Our cabinet air conditioner has a steel case whose roof is mostly outdoors, at up to 55 °C, while 35 °C cabinet air flows just beneath it. Design the insulation for the underside of that roof.

Datum: x from the case's middle, y outwards from its inner face, depth down from the roof's underside.

- Left: a sheet tab ends at x -190.
- Right: the wall's inner face is at x 222. Its own lining is 5 mm thick and stops 5 mm below the roof.
- Back: the partition stands at y 99. Keep 4 mm in front of it free for a sealant bead.
- Front: a screw tip reaches y 7.7.
- Below: the electrical box begins 19 mm down.
- At x 0 and 200, y 26, nuts 7.9 mm across stand under the roof, and their screws reach 5.2 mm down.

The air can be damp. Heat gain through the covered area should stay under 10 W. We build 3,000 units a year, with one lining in each.

The lining has to slow heat through a thin steel roof and stay dry in damp air. I chose closed-cell foam, die-cut with an adhesive face, because it doesn't soak up water and needs no fasteners.

It is 405 x 83 x 5 mm. With a conductivity of about 0.04 W/mK and 20 K across it, it passes 0.405 x 0.083 x 0.04 / 0.005 x 20 = 5.4 W, inside the 10 W allowed.

The left edge stops 2 mm short of the tab, so the foam lies on one flat sheet. The right edge ends at x 217, in line with the face of the wall's lining. The back edge at y 95 leaves the sealant its 4 mm, and the front edge at y 12 clears the screw tip by 4.3 mm.

Two 10 mm holes go round the nuts with about 1 mm to spare. They go right through, since the screws reach 0.2 mm past the foam.

The model, in OpenSCAD:

```openscad
// Top lining.

$fn = 96;

WIDTH = 446;
SHEET = 1.0;
SIDE = WIDTH / 2;
SEAM_TAB = 33;  // the left side's tab under the top
FLANGE_SCREW_Y = 26;
END_SCREWS = [-200, 0, 200];
LINING = 5;
LINING_FRONT = 12;
NUT_RELIEF = 10;
BEAD = 4;
LINED = SIDE - SHEET - LINING;
WALL_Y = 99;

module between(x0, x1, z0, z1) {
    translate([x0, z0])
        square([x1 - x0, z1 - z0]);
}

// Holes in the lining for the nuts and screw tips at these places.
module reliefs(places) {
    for (p = places)
        translate(p)
            circle(d = NUT_RELIEF);
}

translate([0, 0, -LINING])
    linear_extrude(LINING)
        difference() {
            between(SEAM_TAB - SIDE + 2, LINED, LINING_FRONT, WALL_Y - BEAD);
            reliefs([for (i = [1, 2]) [END_SCREWS[i], FLANGE_SCREW_Y]]);
        }
```
